Needed: the insulation between a stator's steel and the two coil sides that lie in one slot.

- The slot is open to the outside. Its floor is flat and 14.8 mm wide, and from it two tooth flanks spread outward, each at 75° to the floor's plane. The corners have a 0.5 mm radius.
- Measured along a flank from the corner, the copper reaches 19.3 mm and a steel yoke begins at 20.9 mm.
- The copper stands 0.5 mm off the flanks.
- The core is 112 mm long. Moulded insulators follow at both ends, flush with the flanks, and the joint to them must be lapped.
- It goes in from outside, before the coils. A separate cover follows them and insulates them from the yoke.
- 400 V winding, tested at 1800 V; insulation class F; later impregnated with resin.
- 36,000 a year.

Only 0.5 mm is free between copper and steel, so the part is thin sheet: a PET laminate with aramid, 0.35 mm thick, which leaves 0.15 mm for the coil to slide and the resin to enter. It is cut as a plain strip and folded hot over a form, so there is no mould to pay for.

The back covers the floor, and each leg is folded to lie along its flank. Inside the fold the radius is 0.5 mm, which makes 0.85 mm outside and clears the slot's 0.5 mm corner.

The legs are 20.8 mm long. They pass the last turn by 1.5 mm and stop just short of the yoke. At 118 mm the strip stands 3 mm proud of the core at each end and laps the moulded insulators, so no straight path is left from wire to steel at the joint.

CAD program (OpenSCAD, mm):

```openscad
// Slot liner. It lies on the slot's floor and both teeth.

$fn = 96;

CORE_L = 112;
TEETH = 12;
TOOTH_W = 19;
TOOTH_STEP = 360 / TEETH;
SLOT_FLOOR = 64.3;
// the liner stands proud of the core at both ends, and laps the insulators
LINER_T = 0.35;
LINER_LEG = 20.8;
LINER_R = 0.5;
LINER_PROUD = 3;
LINER_L = CORE_L + 2 * LINER_PROUD;

function polar(r, angle) = r * [cos(angle), sin(angle)];

function turned_by(point, angle) = [
    point[0] * cos(angle) - point[1] * sin(angle),
    point[0] * sin(angle) + point[1] * cos(angle)
];

function reversed(points) = [for (i = [len(points) - 1 : -1 : 0]) points[i]];

HALF_STEP = TOOTH_STEP / 2;
TOOTH_ROOT = (SLOT_FLOOR - TOOTH_W / 2 * sin(HALF_STEP)) / cos(HALF_STEP);
LINER_FOLD = [turned_by([TOOTH_ROOT, -TOOTH_W / 2], HALF_STEP)[1], LINER_LEG, 90 - HALF_STEP];  // half the back, a leg, the fold's angle

// One face of the sheet: the rounded fold, then the leg's end.
function side(back, leg, angle, inset, radius) =
    let (
        centre = [inset + radius, back - (inset + radius) * tan(angle / 2)],
        steps = ceil($fn * angle / 360)
    )
    concat(
        [for (i = [0 : steps]) centre + polar(radius, 180 - angle * i / steps)],
        [[0, back] + polar(leg, 90 - angle) + polar(inset, -angle)]
    );

// A strip of insulation; its back lies on x = 0, and both legs are folded toward +x.
module folded_sheet(back, leg, angle) {
    half = concat(
        side(back, leg, angle, 0, LINER_R + LINER_T),
        reversed(side(back, leg, angle, LINER_T, LINER_R))
    );
    linear_extrude(height = LINER_L)
        polygon(concat(half, [for (p = reversed(half)) [p[0], -p[1]]]));
}

folded_sheet(LINER_FOLD[0], LINER_FOLD[1], LINER_FOLD[2]);
```
